- Job: the one axle on which both legs of a walking toy robot swing, by ±8.6° at about 1.1 Hz.
- All positions are from the body's mid-plane and the same on both sides.
- Gearbox: holds the shaft in 3.96 mm bores, from 6.6 to 11 mm out. It must not turn or creep there.
- Leg levers: 4.12 mm bores, from 11.3 to 31.5 mm out.
- Retaining rings: pushed on over the ends; seat at 31.65 mm, teeth at about 32.5 mm that spring in to 3.4 mm diameter.
- Worst load: a child pulls a leg sideways with 70 N at the ankle, 69 mm below the shaft. The ring takes the 70 N and the shaft the bending.
- Greased; indoor use.
- Volume: 100,000 a year.

The bores call for a 4 mm shaft, so the pull settles the steel. 70 N x 69 mm is 4,830 N·mm at the gearbox's face, and over a section modulus of 6.28 mm³ that is 769 MPa. Mild pin steel would bend, and so would bolt steel of class 8.8, which yields at 640 MPa. The shaft is therefore of bolt steel 23MnB4, hardened to class 10.9: that yields at 940 MPa, 1.2 times the stress.

The piece is cut from wire and pointed, with a knurl where the gearbox grips it. It needs no shoulder, because the bores and the two rings locate everything, and so it can be pushed through from either side.

The grooves are 3.4 mm in diameter and run from 31.95 to 32.75 mm. They weaken the shaft only outside the levers, where hardly any bending is left. The shaft is 69 mm long, which leaves 1.75 mm of steel beyond each groove to hold the ring. Its ends taper by 0.5 mm over 0.8 mm, so that the ring's teeth ride up when it is pushed on.

The model, in FreeCAD:

```python
"""Hip shaft. Its knurls, in the gearbox's bores 6.6 to 11 mm either side of the middle, stand 0.12 mm over its diameter; they are drawn plain."""

import FreeCAD as App
import Part
from FreeCAD import Vector

PLAY = 0.15  # a side, between mouldings that run or are trapped
HIP_D = 4
HIP_HUB_OUT = 31.5
CLIP_H = 1.05
CLIP_Z = HIP_HUB_OUT + PLAY
CLIP_GROOVE_D, CLIP_GROOVE = 3.4, (CLIP_Z + 0.3, CLIP_Z + CLIP_H + 0.05)
HIP_SHAFT_L = 69


def hip_shaft_profile():
    r, end = HIP_D / 2, HIP_SHAFT_L / 2
    groove = [(r, CLIP_GROOVE[0]), *((CLIP_GROOVE_D / 2, z) for z in CLIP_GROOVE), (r, CLIP_GROOVE[1])]
    half = [*groove, (r, end - 0.8), (r - 0.5, end), (0, end)]
    return [(x, -z) for x, z in half[::-1]] + half


profile = hip_shaft_profile()

points = [Vector(x, 0, z) for x, z in profile]
face = Part.Face(Part.makePolygon(points + points[:1]))
pin = face.revolve(Vector(0, 0, 0), Vector(0, 0, 1), 360)

result = pin
Part.show(result)
```
